Inside a tracked robot's hull, a greased gear turns next to wiring; please shut it in. Measure from the side plate's inner face and from the gear's axis. The gear is 93 mm over its teeth and lies 3 to 15 mm from the plate, with a circlip out to 16.5 mm. Its 35 mm shaft ends at 22 mm. A pinion, 51 mm over its teeth, meshes from a centre 69 mm away, 2 to 16 mm from the plate. On that side a motor mount closes round the part with a hollow of 49.5 mm radius. The plate has M4 tapped holes 53.5 mm from the axis, at 64 and -116 degrees from the line to the pinion, counterclockwise seen from outboard on either side. A gearbox stands 24 mm from the plate. There is no load but the grease. We need 120 a year, and one shape should serve both sides.

It is a shallow cup with a bite out of its wall, carries no load and is needed 120 times a year. That suits PA12 printed from powder, which stands grease and needs no mould.

The cup is 98 mm across, so it sits 0.5 mm inside the motor mount's hollow. A 1.5 mm wall leaves 1 mm round the gear's teeth. It is 22 mm deep, flush with the shaft's end and 2 mm short of the gearbox. The 2 mm floor has a 36 mm hole, which leaves 0.5 mm round the shaft. That narrow ring holds grease back, though it wouldn't hold oil.

A 53 mm round window is cut through the wall for the pinion. It stops at the floor, which therefore stays whole under the mesh.

Two ears, 4 mm thick, stand at the rim against the plate. Seen from outboard, the plate's threads lie the same way round on both sides, so one piece fits either.

CAD program (CadQuery, mm):

```python
"""Gear cover. The motor lies toward +x; the rim, at the top, stands on the side plate."""

import math
import cadquery as cq

CLEAR = {3: 3.4, 4: 4.5, 5: 5.5, 6: 6.6, 8: 9}
LEAD = 0.5  # lead-in chamfer
HULL_X = 141
PLATE_T = 8
INNER_X = HULL_X - PLATE_T
MODULE = 1.5
GEAR_TEETH = 60
PINION_TEETH = 32
CENTRES = MODULE * (GEAR_TEETH + PINION_TEETH) / 2
HOLLOW_X = 111
HOLLOW_D = 35
GEAR_COVER_D, GEAR_COVER_WALL, GEAR_COVER_FLOOR, GEAR_COVER_GAP, GEAR_COVER_WINDOW_D = 98, 1.5, 2, 0.5, 53
GEAR_COVER_CIRCLE, GEAR_COVER_SCREWS, EAR_D, GEAR_COVER_EAR_T = 107, (64, -116), 9, 4


def polar(r, degrees):
    return r * math.cos(math.radians(degrees)), r * math.sin(math.radians(degrees))


def circle_of(d, angles):
    return [polar(d / 2, a) for a in angles]


GEAR_COVER_L = INNER_X - HOLLOW_X

hole, inside = HOLLOW_D + 2 * GEAR_COVER_GAP, GEAR_COVER_D - 2 * GEAR_COVER_WALL

# turned blank, with the rim's lead-in
cover = (
    cq.Workplane("XZ")
    .polyline([
        (hole / 2, LEAD),
        (hole / 2 + LEAD, 0),
        (GEAR_COVER_D / 2 - LEAD, 0),
        (GEAR_COVER_D / 2, LEAD),
        (GEAR_COVER_D / 2, GEAR_COVER_L),
        (inside / 2 + LEAD, GEAR_COVER_L),
        (inside / 2, GEAR_COVER_L - LEAD),
        (hole / 2, GEAR_COVER_L - LEAD),
    ])
    .close()
    .revolve(360, (0, 0), (0, 1))
)

# screw ears
ear = (
    cq.Workplane("XY", origin=(GEAR_COVER_D / 2, 0, GEAR_COVER_L))
    .slot2D(GEAR_COVER_CIRCLE - GEAR_COVER_D + EAR_D, EAR_D)
    .extrude(-GEAR_COVER_EAR_T)
)
for a in GEAR_COVER_SCREWS:
    cover = cover.union(ear.rotate((0, 0, 0), (0, 0, 1), a))

# room for the gear, and the window toward the pinion
pocket = (
    cq.Workplane("XY", origin=(0, 0, GEAR_COVER_FLOOR))
    .circle(inside / 2)
    .extrude(GEAR_COVER_L)
)
window = (
    cq.Workplane("XY", origin=(CENTRES, 0, GEAR_COVER_FLOOR))
    .circle(GEAR_COVER_WINDOW_D / 2)
    .extrude(GEAR_COVER_L)
)
screws = (
    cq.Workplane("XY")
    .pushPoints(circle_of(GEAR_COVER_CIRCLE, GEAR_COVER_SCREWS))
    .circle(CLEAR[4] / 2)
    .extrude(2 * GEAR_COVER_L)
)

result = cover.cut(pocket).cut(window).cut(screws)
```
